Yours is the body-side half of a robot's left arm, the half that the shoulder drives. Coordinates: x forward, s down the arm, z outward along the shoulder axis.

A hub turns the arm by a hexagon 17 mm across flats, from z = −2.3 to 11. One corner of the hexagon points 7.5° from x, toward −s. Two screws through the hub's end hold the outer half on it, and yours with it. The inner ring of its ball bearing, 23.8 mm across, ends at z = −2 and locates the arm. The chest's fixed boss ends at z = 0.6.

The outer half meets yours on a curve: z is 13 at s = 0, 47 at s = 52, 80 at s = 122 and 84 at s = 175. It has 6 mm bosses for 2.9 mm tapping screws at (x, s) = (0, 172) and (−3, 21), which stand 1.5 mm past the curve, and a lip 1.15 mm thick along the front and rear.

The servo gives 1.8 N m at peak, and a child may pull the hand with 50 N. 2,000 a year, indoors.

The torque comes in through the hexagon, so that is where this half is strong. A socket 17.25 mm across flats has walls of about 2.6 mm, and six ribs spread its load into the floor. A round boss 23.5 mm across stands on the bearing's inner ring and touches nothing that is fixed. Round it the floor is flat at z = 1.6, which clears the chest by 1 mm.

I mould it in white ABS with 2.5 mm walls, to match the other half. The screws go in from this side, where the body hides them. Each has a drafted well down to a 2 mm floor near the seam, so a short screw reaches the boss. A seat 6.3 mm wide takes the boss's end and lines up the halves. A rebate along both edges receives the lip with 0.15 mm of play.

The model, in CadQuery:

```python
"""Left arm inner."""

import math
import cadquery as cq

WALL = 2.5
SEAM = 0.25  # half the shadow gap between two shells
LIP, LIP_HIGH, LIP_PLAY = (1.25, 1.4, 2.4), 2.5, 0.15
ARM = [(-27, -27, 27, -20, 6, 14), (0, -27, 27, -20, 13, 31), (20, -30, 22, -9, 25, 47), (34, -33, 16, 9, 35, 57), (52, -36, 11, 27, 47, 68),
       (85, -37, 6, 43, 67, 85), (122, -37, 16, 54, 80, 98), (152, -35, 29, 57, 85, 105), (175, -34, 34, 55, 84, 106), (210, -31, 35, 56, 78, 105)]
ARM_ROOT, ARM_TIP = 27, 36  # radii of its round ends
PALM_WELL, ROOT_WELL = (0, 172), (-3, 21)  # across and down the arm
ARM_WELL_DRAFT = (5, 1.8)  # of these two
WELL_FLOOR = 2
WELL_D = 6.4
BEARINGS = {"6804": (20, 32, 7, 23.8)}  # bore, outside, width, inner ring
SHOULDER_BEARING = -9
HUB_END = 11
HUB_FLATS = 17
ARM_FLOOR = 1.6
ARM_BACK = -45
ARM_FORWARD = 150
ARM_MIDDLE = (ARM_BACK + ARM_FORWARD) / 2

Y, Z = cq.Vector(0, 1, 0), cq.Vector(0, 0, 1)


def tan(degrees):
    return math.tan(math.radians(degrees))


def last_at(values, x):
    """The index of the last of the rising values that is not beyond x."""
    return sum(v <= x for v in values) - 1


def row_at(rows, x):
    """The row at x, on curves that pass through the given rows and never overshoot them."""
    steps = [b[0] - a[0] for a, b in zip(rows, rows[1:])]
    rates = [[(v - u) / h for u, v in zip(a, b)] for a, b, h in zip(rows, rows[1:], steps)]
    slopes = [rates[0], *([2 * p * q / (p + q) if p * q > 0 else 0 for p, q in zip(a, b)] for a, b in zip(rates, rates[1:])), rates[-1]]
    k = min(max(last_at([r[0] for r in rows], x), 0), len(steps) - 1)
    t, h = (x - rows[k][0]) / steps[k], steps[k]
    return [(1 + 2 * t) * (1 - t) ** 2 * a + t * (1 - t) ** 2 * h * p + t * t * (3 - 2 * t) * b + t * t * (t - 1) * h * q for a, b, p, q in zip(rows[k], rows[k + 1], slopes[k], slopes[k + 1])]


def quarter(half, high, full, lean=0.0, steps=8):
    """Points at even steps on a quarter outline from (half, 0) to (0, high). Its flank leans in by lean."""
    turns = [(1 - math.cos(k * math.pi / 120)) * math.pi / 4 for k in range(121)]
    rise = [math.sin(t) ** (2 / full) for t in turns]
    fine = [((half - min(lean * abs(high), half / 2) * r * (1 - r ** 4 / 5)) * max(math.cos(t), 0) ** (2 / full), high * r) for t, r in zip(turns, rise)]
    run = [0]
    for a, b in zip(fine, fine[1:]):
        run.append(run[-1] + math.dist(a, b))
    spots = [(last_at(run, s), s) for s in [run[-1] * k / steps for k in range(1, steps)]]
    return [fine[0], *(tuple(a + (b - a) * (s - run[i]) / (run[i + 1] - run[i]) for a, b in zip(fine[i], fine[i + 1])) for i, s in spots), (0, high)]


def slope(line, k):
    """The direction of a line of points at point k."""
    if k == 0:
        return line[1] * 4 - line[0] * 3 - line[2]
    if k == len(line) - 1:
        return line[-1] * 3 - line[-2] * 4 + line[-3]
    return line[k + 1] - line[k - 1]


def skin(net, wall, level):
    """A smooth solid through rows of points, less a wall. The rows are arches closed by a line; level is the axis that they are stacked along."""
    count, wires = len(net[0]), []
    middle = sum(net[len(net) // 2], cq.Vector()) * (1 / count)

    def normal(i, j):
        return slope([row[j] for row in net], i).cross(slope(net[i], j)).normalized()

    inward = wall * math.copysign(1, normal(len(net) // 2, count // 2).dot(middle - net[len(net) // 2][count // 2]))
    for i, row in enumerate(net):
        points = [p + normal(i, j) * inward for j, p in enumerate(row)]
        mean = sum(p.dot(level) for p in points) / count
        if i in (0, len(net) - 1):
            points = [p + level * (mean - p.dot(level)) for p in points]
        wires.append(cq.Wire.assembleEdges([cq.Edge.makeSpline(points, parameters=list(range(count))), cq.Edge.makeLine(points[-1], points[0])]))
    return cq.Workplane(obj=cq.Solid.makeLoft(wires))


def below(z):
    """A block that clears the root of the arm up to z."""
    return cq.Workplane(origin=(0, 0, -60)).box(120, 120, z + 60, centered=(True, True, False))


def hexagon(flats, z0, z1, turn=0.0, draft=0.5):
    """A drafted hexagon that is so wide across its flats at z0."""
    d0, d1 = ((flats - 2 * (z - z0) * tan(draft)) / math.cos(math.pi / 6) for z in (z0, z1))
    return (
        cq.Workplane(origin=(0, 0, z0))
        .transformed(rotate=(0, 0, turn))
        .polygon(6, d0)
        .workplane(offset=z1 - z0)
        .polygon(6, d1)
        .loft(ruled=True)
    )


def post(start, long, d, draft=0.6):
    """A drafted boss or pin that is d across at start and points down."""
    return cq.Solid.makeCone(d / 2, d / 2 + long * tan(draft), long, cq.Vector(*start), cq.Vector(0, 0, -1))


def arm_stations():
    """Distances from the shoulder axis, closer together on the round ends, each with the share of its row that is left there."""
    first, last = ARM[0][0] + ARM_ROOT, ARM[-1][0] - ARM_TIP
    ends = [(math.cos(math.radians(a)), math.sin(math.radians(a))) for a in (10, 24, 40, 56, 73, 90)]
    return ([(first - ARM_ROOT * c, s) for c, s in ends] + [(first + (last - first) * k / 15, 1) for k in range(1, 15)] + [(last + ARM_TIP * c, s) for c, s in ends[::-1]])


def arm_beyond(way, gap=SEAM):
    """All that lies on the other side of the arm's curved seam. way 1: seen from the outer half, -1 from the inner."""
    line = [(s, row_at(ARM, s)[4] + way * gap) for s in (ARM[0][0] - 3 + (ARM[-1][0] - ARM[0][0] + 6) * k / 24 for k in range(25))]
    (y0, z0), (y1, z1) = line[0], line[-1]
    return (
        cq.Workplane("YZ", origin=(-80, 0, 0))
        .spline(line)
        .lineTo(y1 + 60, z1)
        .lineTo(y1 + 60, -way * 200)
        .lineTo(y0 - 60, -way * 200)
        .lineTo(y0 - 60, z0)
        .close()
        .extrude(160)
    )


def arm_skin(wall=0.0):
    """The inner half of the left arm, a little past its seam: x forward, y down the arm, z out along the shoulder axis."""
    net = []
    for s, share in arm_stations():
        _, rear, front, inner, seam, _ = row_at(ARM, s)
        high = (inner - seam) * (share if s > 0 else share ** 0.3)
        arch = quarter((front - rear) / 2 * share, high - 1.5, 2.4, tan(3), 5)
        net.append([cq.Vector((front + rear) / 2 + x, s, seam + 1.5 + z) for x, z in arch + [(-x, z) for x, z in arch[-2::-1]]])
    return skin(net, wall, Y)


def arm_seam(s):
    """The height of the arm's seam at s."""
    return round(row_at(ARM, s)[4], 1)


ARM_WELLS = [(x, s, arm_seam(s)) for x, s in (PALM_WELL, ROOT_WELL)]


def arm_lips(near, far, high, trim):
    """Strips along the front and the rear of the arm's seam, from near to far under the skin."""
    rows, strips = [(row_at(ARM, s), share) for s, share in arm_stations()], []
    for way in (1, -1):
        edge = cq.Edge.makeSpline([cq.Vector((front + rear) / 2 + way * share * (front - rear) / 2, s, 0) for (s, rear, front, *_), share in rows])
        start = trim / edge.Length()
        spots = [(edge.positionAt(t), Z.cross(edge.tangentAt(t)) * way) for t in (start + (1 - 2 * start) * k / 48 for k in range(49))]
        a, b = ([point + inward * by for point, inward in spots] for by in (near, far))
        strips.append(
            cq.Workplane(origin=(0, 0, -20))
            .spline(a)
            .lineTo(b[-1].x, b[-1].y)
            .spline(b[::-1])
            .close()
            .extrude(130)
            .intersect(arm_beyond(1, SEAM + 0.2))
            .cut(arm_beyond(1, SEAM - high))
        )
    return strips


_, _, wide, ring = BEARINGS["6804"]
socket_top = HUB_END - 2.5

outside = (
    arm_skin()
    .cut(below(ARM_FLOOR))
    .union(cq.Workplane(origin=(0, 0, SHOULDER_BEARING + wide)).circle((ring - 0.3) / 2).extrude(4))
)
for s, way in ((ARM[0][0], 1), (ARM[-1][0], -1)):  # draft on both ends
    outside = outside.cut(
        cq.Workplane("YZ", origin=(-20, 0, 0))
        .polyline([(s + way * 0.35, arm_seam(s) + 1), (s + way * 0.75, arm_seam(s) - 10), (s - way * 3, arm_seam(s) - 10), (s - way * 3, arm_seam(s) + 1)])
        .close()
        .extrude(40)
    )
for (x, s, z), draft in zip(ARM_WELLS, ARM_WELL_DRAFT):
    outside = outside.cut(post((x, s, z - 1.5 - WELL_FLOOR), 50, WELL_D, draft))

room = arm_skin(WALL).cut(below(ARM_FLOOR + WALL))
for (x, s, z), draft in zip(ARM_WELLS, ARM_WELL_DRAFT):
    room = room.cut(post((x, s, z - 4), 50, WELL_D + 3.6, draft))

# the socket for the hub, and its ribs
ribs = (
    cq.Workplane(origin=(0, 0, socket_top - 2 - 5))
    .polarArray(20, ARM_MIDDLE, 360, 6)
    .rect(18 + 2 * 5 * tan(1), 1.3 + 2 * 5 * tan(1))
    .extrude(5, taper=1)
)
room = (
    room.cut(hexagon(HUB_FLATS + 5.4, 0, socket_top, ARM_MIDDLE))
    .cut(ribs)
    .union(hexagon(HUB_FLATS + 0.25, SHOULDER_BEARING + wide - 1, HUB_END, ARM_MIDDLE))
)
for lip in arm_lips(LIP[0] - LIP_PLAY, 3.4, LIP_HIGH, 6):
    room = room.union(lip)

result = outside.cut(room).cut(arm_beyond(-1))
for well in ARM_WELLS:
    result = result.union(
        cq.Workplane("XZ", origin=well)
        .polyline([(WELL_D / 2, -4), (WELL_D / 2 + 1.8, -4), (WELL_D / 2 + 1.7, 0), (3.15, 0), (3.15, -1.5), (1.65, -1.5), (1.65, -1.5 - WELL_FLOOR), (WELL_D / 2, -1.5 - WELL_FLOOR)])
        .close()
        .revolve(360, (0, 0, 0), (0, 1, 0))
    )
```
